Air locks a rotary table's spindle by pressing a ring piston on a pack of thin discs and plates. Distances are from the back of the released pack, plus to the rear.

- **Guides:** housing bore 200 mm, which widens behind 17.2 mm; a fixed spigot of 91.9 mm comes through the middle from the rear, at full size as far as 7.7 mm.
- **Pack:** press only on its rim, 156 to 176 mm in diameter; the discs' webs inside turn. Stand 0.3 mm clear when released. The pack closes by 0.8 mm.
- **Rear stop:** fixed ring, 92 to 104 mm in diameter, at 22.3 mm.
- **Screw heads:** eight on a 189 mm circle, 8.5 mm across, reach 5 mm.
- **Return springs:** eight, 9 mm across, on a 188 mm circle; they push rearwards from -22.8 mm with about 1.25 kN in all.
- **Force:** 11 kN on the pack at 5 bar; supply up to 7 bar.
- **Media:** air behind, oil in front.
- **Duty:** one stroke a minute over two shifts.
- **Yearly need:** 300.

The two guides give an area of π x (100² - 46²) = 24,770 mm². At 5 bar that is 12.4 kN, and 11.1 kN remains after the springs.

The piston is turned from C45, 22 mm long. Its front has three levels:

- **Land:** a ring from 156 to 176 mm in diameter meets the pack's rim.
- **Middle:** set back 2 mm, so it never rubs on the turning webs.
- **Outer step:** set back 7 mm. It clears the screw heads by 2.3 mm at rest and by 1.2 mm after the full 1.1 mm stroke. The same step is the seat for the eight springs.

Air and oil are kept apart by a 3 mm O-ring in the outside and another in the bore. Their grooves leave about 2.6 mm for the cord. That squeezes it by about 0.4 mm, less than for a fixed joint, because these rings slide. The piston runs 0.05 mm clear of both guides on the radius, and chamfers ease it into place.

The part in CadQuery (millimetres):

```python
"""Piston, released. The back of the pack is at z = -150.8, and the rear lies toward -z."""

from math import hypot
import cadquery as cq

EASY = 0.05
CORD = {2: (1.55, 2.8), 3: (2.4, 4)}
SLIDING = 0.2
CLAMP_X, CLAMP_IN, DISC_R, DISC_T, RUNNING, STROKE = -146, 78, 88, 1, 0.2, 0.3
PACK = [CLAMP_X - k * (RUNNING + DISC_T) for k in (1, 2, 3, 4)]  # the backs of disc, plate, disc and plate
PISTON_X, PISTON_L, PISTON_R, PISTON_IN, PISTON_RELIEF, PISTON_STEP = PACK[-1] - STROKE, 22, 100, 46, 2, 7
STOP_X = PISTON_X - PISTON_L
STEP_X = PISTON_X - PISTON_STEP


def seal_groove(radius, middle, cord, way=-1, deeper=0):
    depth, width = CORD[cord]
    return radius + way * (depth + deeper), radius - way, middle - width / 2, middle + width / 2


PISTON = ([(PISTON_R - EASY, STOP_X, 0.5), (PISTON_R - EASY, STEP_X, 1), (DISC_R, STEP_X), (DISC_R, PISTON_X, 0.5)],
          [(PISTON_IN, STOP_X, 1), (PISTON_IN, PISTON_X - PISTON_RELIEF, 1), (CLAMP_IN - PISTON_RELIEF, PISTON_X - PISTON_RELIEF), (CLAMP_IN, PISTON_X)])
PISTON_GROOVES = seal_groove(PISTON_R, STOP_X + 9, 3, -1, SLIDING), seal_groove(PISTON_IN, STOP_X + 6, 3, 1, SLIDING)


def chamfered(outline):
    """The corners of a turned outline, with each chamfer as two of them."""
    points = []
    for k, (r, z, *size) in enumerate(outline):
        if not any(size):
            points.append((r, z))
            continue
        for near_r, near_z, *_ in (outline[k - 1] if k else outline[-1], outline[(k + 1) % len(outline)]):
            step = size[0] / hypot(near_r - r, near_z - z)
            points.append((r + (near_r - r) * step, z + (near_z - z) * step))
    return points


def turned(points):
    return cq.Workplane("XZ").polyline(points).close().revolve(360, (0, 0, 0), (0, 1, 0))


def band(r0, r1, z0, z1):
    return turned([(r0, z0), (r1, z0), (r1, z1), (r0, z1)])


outside, bore = PISTON
piston = turned(chamfered(outside + bore[::-1]))
for groove in PISTON_GROOVES:
    piston = piston.cut(band(*groove))

result = piston
```
